A plug-in obstacle sensor on a quadcopter's roof needs its upper housing half. The datum is the middle of the seam with the lower half, whose outline there is about 23 mm square and whose inner walls stand about 10.5 mm from the middle. Four infrared lamps lie in the seam's plane, one to each side, in sleeves 3.8 mm across and 5 long that end 12.6 mm from the middle. A receiver with a dome 3.3 mm across stands 3.6 mm ahead of the middle; its top is 9 mm up, and it must see all round. The circuit board, 16.4 mm square with its upper face 2.2 mm below the seam, has to be held down. The housing is closed for good after assembly, is handled by its user, and is made 200,000 times a year.

This half has to hold the lamps and the board and find its place on the lower half, with no screws. It is an ABS shell with 1.1 mm walls, solvent-cemented at the seam.

- The lamps lie on the seam, so each half takes half of every sleeve. Those seats open downward and need no side cores.
- The roof is 6.3 mm high. The receiver passes through a 3.6 mm hole and its dome stands 2.7 mm clear, so the housing doesn't shade it.
- Four posts, 1.4 mm at their tips, reach down to the board 7 mm from the middle each way, near its corners.
- Eight tabs hang 1.2 mm below the seam, two at each wall, about 0.2 mm inside the lower half. They centre the halves while the cement sets. From the seam up, each tab reaches 0.2 to 0.3 mm further out and runs into this half's own wall. If it stood off there too, the slit behind it would be that wide at the seam and close to nothing up to 3 mm higher, and the mould's steel in it would be a knife edge that soon breaks.
- The end faces lean 3° back from the seam, and the sides are rounded, so the part leaves its mould freely and is pleasant to grip.

The model, in CadQuery:

```python
"""Head top."""

import math
import cadquery as cq

SHELL_WALL = 1.1
RIB = 1.0
RIB_DRAFT = 0.6
PLAY = 0.1
QUARTERS = [(x, y) for x in (-1, 1) for y in (-1, 1)]
BOARD_T = 0.8
HEAD_L = 23.2
HEAD_ROWS = [(12, 18.2, 8.4), (9.5, 21, 10.8), (5.5, 23, 12.3), (0, 23.4, 12.6)]  # from the middle, width, height
HEAD_TAB = 10.2
LAMP_D = 3
SLEEVE_D = 3.8
SLEEVE_L = 5
LAMP_TIP = 12.6
RECEIVER_Y = 3.6
RECEIVER_TOP = 9
HEAD_BOARD_Z = -3
HEAD_POST = 7


def lean(height, draft):
    return abs(height) * math.tan(math.radians(draft))


def flared(points, length, width, z0, z1):
    """Rectangles, length by width at z0, that widen by the rib draft up to z1."""
    grow = 2 * lean(z1 - z0, RIB_DRAFT)
    return (
        cq.Workplane("XY", origin=(0, 0, z1))
        .pushPoints(points)
        .rect(length + grow, width + grow)
        .extrude(z0 - z1, taper=RIB_DRAFT)
    )


def rates(rows, column):
    """How fast a column of the rows changes along the first."""
    near = [(rows[max(k - 1, 0)], rows[min(k + 1, len(rows) - 1)]) for k in range(len(rows))]
    return [(b[column] - a[column]) / (b[0] - a[0]) for a, b in near]


def head_body(wall=0.0):
    rows = [(-y, w, h) for y, w, h in HEAD_ROWS[:-1]] + HEAD_ROWS[::-1]
    sections = []
    for (y, w, h), taper in zip(rows, rates(rows, 2)):
        less = 2 * wall * math.hypot(1, taper / 2)
        sections.append(cq.Workplane("XZ", origin=(0, -y, 0)).slot2D(w - less, h - less).val())
    return cq.Workplane(obj=cq.Solid.makeLoft(sections))


def head_half(z0, wall=0.0):
    """The upper half from z0 up, whose end faces lean back from the seam."""
    end = HEAD_L / 2 - wall / math.cos(math.radians(3))
    slope = math.tan(math.radians(3))
    low, high = end - z0 * slope, end - HEAD_L * slope
    between = (
        cq.Workplane("YZ")
        .polyline([(-low, z0), (low, z0), (high, HEAD_L), (-high, HEAD_L)])
        .close()
        .extrude(HEAD_L, both=True)
    )
    return head_body(wall).intersect(between)


# tabs that centre the lower half
end = HEAD_L / 2 - SHELL_WALL - 2 * PLAY
tab_l = SHELL_WALL / 2 + 1.2
tab_mid = (SHELL_WALL / 2 - 1.2) / 2
side_tabs = [(x * (HEAD_TAB + tab_mid), y * (3 + RIB / 2)) for x, y in QUARTERS]
end_tabs = [(x * (3 + RIB / 2), y * (end + tab_mid)) for x, y in QUARTERS]
inside = flared(side_tabs, tab_l, RIB, -1.2, HEAD_L).union(flared(end_tabs, RIB, tab_l, -1.2, HEAD_L))

# posts that hold the board down
post_z = HEAD_BOARD_Z + BOARD_T
post_h = HEAD_L - post_z
for x, y in QUARTERS:
    inside = inside.union(
        cq.Workplane(
            obj=cq.Solid.makeCone(
                0.7, 0.7 + lean(post_h, RIB_DRAFT), post_h, cq.Vector(x * HEAD_POST, y * HEAD_POST, post_z)
            )
        )
    )

# the tabs run into this half's wall, and only below the seam stand back to clear the lower half's
clearance = (
    cq.Workplane("XY", origin=(0, 0, -1.2))
    .rect(2 * HEAD_L, 2 * HEAD_L)
    .extrude(1.2)
    .cut(flared([(0, 0)], 2 * HEAD_TAB, 2 * end, -1.2, 0))
)
inside = inside.cut(clearance).intersect(head_body(SHELL_WALL / 2))

top = head_half(0).cut(head_half(-1, SHELL_WALL)).union(inside)

lamp_seat = cq.Workplane("YZ", origin=(LAMP_TIP - SLEEVE_L, 0, 0)).circle(SLEEVE_D / 2).extrude(SLEEVE_L + 2)
for turn in range(0, 360, 90):
    top = top.cut(lamp_seat.rotate((0, 0, 0), (0, 0, 1), turn))

receiver = cq.Workplane("XY", origin=(0, RECEIVER_Y, 3)).circle((LAMP_D + 0.6) / 2).extrude(RECEIVER_TOP - 3)
result = top.cut(receiver)
```
